Between a robot's rotating drum below and its column above lies a deck that carries the arm's reducer and motor. From the drum's axis: the drum's rim is 98 mm outside, with an 84 mm recess 2.5 mm deep, six M4 threads on a 90 mm circle, the first 30° from the line to the motor, and a 4 mm dowel on that circle at 300°, counted anticlockwise from above; the column's foot has a 60 mm pilot 3 mm long; the reducer, from below, has an 80 mm flange, the same pilot and six M3 screws on a 72 mm circle, the first on the line to the motor; and the 40 mm square motor, its corners rounded to a 4 mm radius, stands upright through the deck, 70.1 mm out, on a bracket whose two cheeks meet the underside 26.25 mm to either side, with M4 threads 56.1 and 67.1 mm out. The motor must shift 2 mm to tension its belt, pushed by two M4 set screws, slanted at 45°, that bear 74.5 mm out and reach 2.65 mm up into the deck when the motor is at 70.1 mm; the belt pulls 100 N, 43 mm below the deck, and 200 decks are needed a year.

The deck centres three neighbours and holds a motor beside them, so I mill it in one piece from aluminium 6061-T6, as a plate 8 mm thick. One 60 mm bore takes the reducer's pilot from below and the foot's from above; together they use 6 of the 8 mm. A ring 2 mm high under the plate centres it in the drum, and the dowel sets its angle.

A 98 mm disc runs out into a fork with a 43 mm gap, through which the motor passes with 1.5 mm at each side. Each arm of the fork is 9.5 mm wide. Slots with 2 mm of travel take the bracket's screws, and small recesses take the slanted ones. The motor needs that travel clear, 1 mm either way. Inward its face comes to 49.1 mm from the axis. A floor 49.2 mm out, just clear of the disc, would stop it after 0.9 mm, so I cut the fork back to 48.8 mm, which leaves 0.3 mm. Outward the slanted screws must rise as far as the motor shifts, to 2.65 + 1 = 3.65 mm. Recesses 3 mm deep would stop them after 0.35 mm, so these are 4 mm deep. The screws' axes cross the deck's underside 77.1 mm out, so their flanks reach 77.1 + 2/sin 45° = 79.93 mm there, and 80.93 mm once the motor is out. Recesses 6 mm square would end at 80.45 mm and stop them after 0.52 mm, so each is 7 mm long and ends at 81.45 mm.

The belt bends the fork at the slots, where each arm keeps 5 mm of its width: 100 × 47/(2 × 5 × 8²/6) = 44 MPa, well inside the alloy's strength. The outline's inside corners have a 4.5 mm radius, to suit an 8 mm cutter.

The part in build123d (millimetres):

```python
"""Reach deck."""

from build123d import *

SEAM_TURN = -39
BODY_D = 250
BASE_T = 16
SCREW_AT = (72, -72)
BRACKET_T, BRACKET_H, BRACKET_W, BRACKET_GAP, CHEEK_END, EAR_T = 5, 30, 62, 43, 14, 8
CHEEK_Y = (BRACKET_W + BRACKET_GAP) / 4
WASHER_T = 0.8
CHEEK_SCREW_X = (-14, -3)
JACK_SEAT_X = 7.85
JACK_SEAT = 4  # the slanted screws rise to 3.65 as the motor goes out
BELT_TAKE_UP = 2
SHORT_CENTRES, LONG_CENTRES = 70.1, 86.7  # belts of 237 and 270
LIFT_MOTOR_ANGLE, THETA_MOTOR_ANGLE = 77, 140
REDUCER_FLANGE = 9
REDUCER_PILOT = 60
REDUCER_CIRCLE = 72
SPIGOT_H = 2
DECK_Z = 108
DRUM_D = 98
FORK_FLOOR = 48.8  # from the axis; the motor's face comes in to 49.1
DRUM_TOP = 246
DRUM_CIRCLE = 90
FOOT_Z = DRUM_TOP + EAR_T
DECK_SPIGOT, DRUM_PIN_ANGLE = (80.6, 84), 300  # a ring under the reach deck centres it in the drum; one dowel clocks deck and column foot
FOOT_FLANGE = 10
PILOT_PLAY = 0.03
LEAD_IN = 0.3
PEG_PRESS = 0.02
PIN_PLAY, PIN_ROOM = 0.02, 1.5  # a dowel's slip fit, and the room past its ends
BODY = Rot(0, 0, SEAM_TURN)
DOWN = Rot(180, 0, 0)
SCREW_AXIS = BODY * Pos(*SCREW_AT)
AT_DECK = BODY * Pos(0, 0, DECK_Z)
AT_REACH_DECK = BODY * Pos(0, 0, DRUM_TOP)
AT_REDUCERS = [AT_DECK, AT_REACH_DECK]
AT_FOOT = BODY * Pos(0, 0, FOOT_Z)
STAGES = [SCREW_AXIS * Pos(0, 0, BASE_T + BRACKET_H + BRACKET_T) * Rot(0, 0, LIFT_MOTOR_ANGLE), AT_DECK * Pos(0, 0, -BRACKET_H) * Rot(0, 0, THETA_MOTOR_ANGLE), AT_REACH_DECK * Pos(0, 0, -BRACKET_H)]
AT_MOTORS = [stage * Pos(centres, 0, 0) for stage, centres in zip(STAGES, (SHORT_CENTRES, LONG_CENTRES, SHORT_CENTRES))]
AT_BRACKETS = [AT_MOTORS[0] * Pos(0, 0, -BRACKET_T) * DOWN, *AT_MOTORS[1:]]
SIDES = (-1, 1)
PITCH = {2: 0.4, 2.5: 0.45, 3: 0.5, 4: 0.7, 5: 0.8, 8: 1.25}
CLEAR = {2: 2.4, 2.5: 2.9, 3: 3.4, 4: 4.5, 5: 5.5, 8: 9}
COUNTERBORE = {2: 4.3, 2.5: 5, 3: 6, 4: 8, 5: 9.5, 8: 15}
CAP = "ISO4762"
SUNK = "ISO10642"
GRUB = "ISO4026"


class Screws:
    """Like screws of one joint. Each place lies under a head, with the shank along its -z; grip is the length that passes before the thread."""

    def __init__(self, name, standard, d, length, grip, places):
        self.name, self.standard, self.d, self.length, self.grip, self.places = name, standard, d, length, grip, places


class Pins:
    """Like parallel pins. Each is pressed into the piece on the -z side of its place, and stands `out` of it."""

    def __init__(self, name, d, length, out, places):
        self.name, self.d, self.length, self.out, self.places = name, d, length, out, places
        self.press, self.slip = round(d - PEG_PRESS, 2), round(d + PIN_PLAY, 2)


def ring(at, circle, count, start=0):
    return [at * Rot(0, 0, start + 360 * k / count) * Pos(circle / 2, 0, 0) for k in range(count)]


BRACKET_SCREWS = Screws("Bracket screw", CAP, 4, 16, EAR_T + WASHER_T, [at * Pos(x, s * CHEEK_Y, BRACKET_H + EAR_T + WASHER_T) for at in AT_BRACKETS for x in CHEEK_SCREW_X for s in SIDES])
REDUCER_SCREWS = Screws("Reducer screw", CAP, 3, 16, REDUCER_FLANGE, [p for at in AT_REDUCERS for p in ring(at * Pos(0, 0, -REDUCER_FLANGE) * DOWN, REDUCER_CIRCLE, 6)])
FOOT_SCREWS = Screws("Column foot screw", CAP, 4, 25, FOOT_FLANGE + EAR_T, ring(AT_FOOT * Pos(0, 0, FOOT_FLANGE), DRUM_CIRCLE, 6, 30))
DRUM_PIN = Pins("Drum dowel", 4, 20, 13, ring(AT_REACH_DECK, DRUM_CIRCLE, 1, DRUM_PIN_ANGLE))
ON, UNDER, CUT = (Align.CENTER, Align.CENTER, Align.MIN), (Align.CENTER, Align.CENTER, Align.MAX), Mode.SUBTRACT


def seen_from(at, places):
    return [at.inverse() * p for p in places]


def drill(screws, at, sink=0, part=slice(None)):
    """Clearance holes in the piece that stands at `at`: countersunk for sunk heads, counterbored by `sink`."""
    with Locations(*seen_from(at, screws.places[part])):
        Cylinder(CLEAR[screws.d] / 2, screws.length, align=UNDER, mode=CUT)
        if screws.standard == SUNK:
            Cone(screws.d / 2, 1.12 * screws.d, 0.62 * screws.d, align=UNDER, mode=CUT)
        if sink:
            Cylinder(COUNTERBORE[screws.d] / 2, sink, align=ON, mode=CUT)


def tap(screws, at, through=0, part=slice(None)):
    """Tapped holes: right through a wall of `through`, or blind, with two pitches of thread and two of core hole past the tip."""
    pitch = PITCH[screws.d]
    with Locations(*seen_from(at, screws.places[part])):
        Cylinder(screws.d / 2, screws.grip + through if through else screws.length + 2 * pitch, align=UNDER, mode=CUT)
        if not through:
            Cylinder((screws.d - pitch) / 2, screws.length + 4 * pitch, align=UNDER, mode=CUT)
        if screws.standard == GRUB:
            Cylinder(screws.d / 2, 5, align=ON, mode=CUT)


def ream(pins, at, through=0):
    """Reamed holes that slip over the pins."""
    with Locations(*seen_from(at, pins.places)):
        Cylinder(pins.slip / 2, through or pins.out + PIN_ROOM, align=ON, mode=CUT)


def oblong(x, y, r=0, mode=Mode.ADD):
    with Locations((sum(x) / 2, sum(y) / 2)):
        size = abs(x[1] - x[0]), abs(y[1] - y[0])
        RectangleRounded(*size, r, mode=mode) if r else Rectangle(*size, mode=mode)


def inside_corners(builder):
    """The corners of a sketch at which the material takes more than half a turn."""
    face, around = builder.face(), [Vector(0.3, 0).rotate(Axis.Z, 15 * k + 4) for k in range(24)]
    return [v for v in face.vertices() if sum(face.is_inside(Vector(v) + step) for step in around) > 13]


def motor_ears(throat, centres):
    """A fork along x that reaches round a motor and carries its bracket."""
    with BuildSketch() as ears:
        oblong((0, centres + CHEEK_END), (-BRACKET_W / 2, BRACKET_W / 2))
        oblong((throat, BODY_D), (-BRACKET_GAP / 2, BRACKET_GAP / 2), mode=CUT)
    return ears.sketch


def bracket_seat(k, at):
    """Slots for a motor bracket's screws, and the recesses in which its slanted tension screws bear."""
    seat = Plane(at.inverse() * AT_BRACKETS[k] * Pos(0, 0, BRACKET_H))
    with BuildSketch(seat) as slots:
        with Locations(*[(x, s * CHEEK_Y) for x in CHEEK_SCREW_X for s in SIDES]):
            SlotCenterToCenter(BELT_TAKE_UP, CLEAR[BRACKET_SCREWS.d])
    extrude(slots.sketch, EAR_T, mode=CUT)
    with BuildSketch(seat) as recesses:
        with Locations(*[(JACK_SEAT_X, s * CHEEK_Y) for s in SIDES]):
            RectangleRounded(7, 6, 1.6)
    extrude(recesses.sketch, JACK_SEAT, mode=CUT)


with BuildPart() as p:
    with BuildSketch() as plan:
        Circle(DRUM_D / 2)
        oblong((FORK_FLOOR, BODY_D), (-BRACKET_GAP / 2, BRACKET_GAP / 2), mode=CUT)  # keeps the disc's edge out of the fork
        add(motor_ears(FORK_FLOOR, SHORT_CENTRES))
        fillet(inside_corners(plan), 4.5)
    extrude(amount=EAR_T)
    with BuildSketch():
        Circle((DECK_SPIGOT[1] - PILOT_PLAY) / 2)
        Circle(DECK_SPIGOT[0] / 2, mode=CUT)
    extrude(amount=-SPIGOT_H)
    chamfer(p.edges().group_by(Axis.Z)[0], LEAD_IN)
    Hole(REDUCER_PILOT / 2)
    ream(DRUM_PIN, AT_REACH_DECK)
    bracket_seat(2, AT_REACH_DECK)
    drill(FOOT_SCREWS, AT_REACH_DECK)
    tap(REDUCER_SCREWS, AT_REACH_DECK, through=EAR_T, part=slice(6, 12))

result = p.part
```
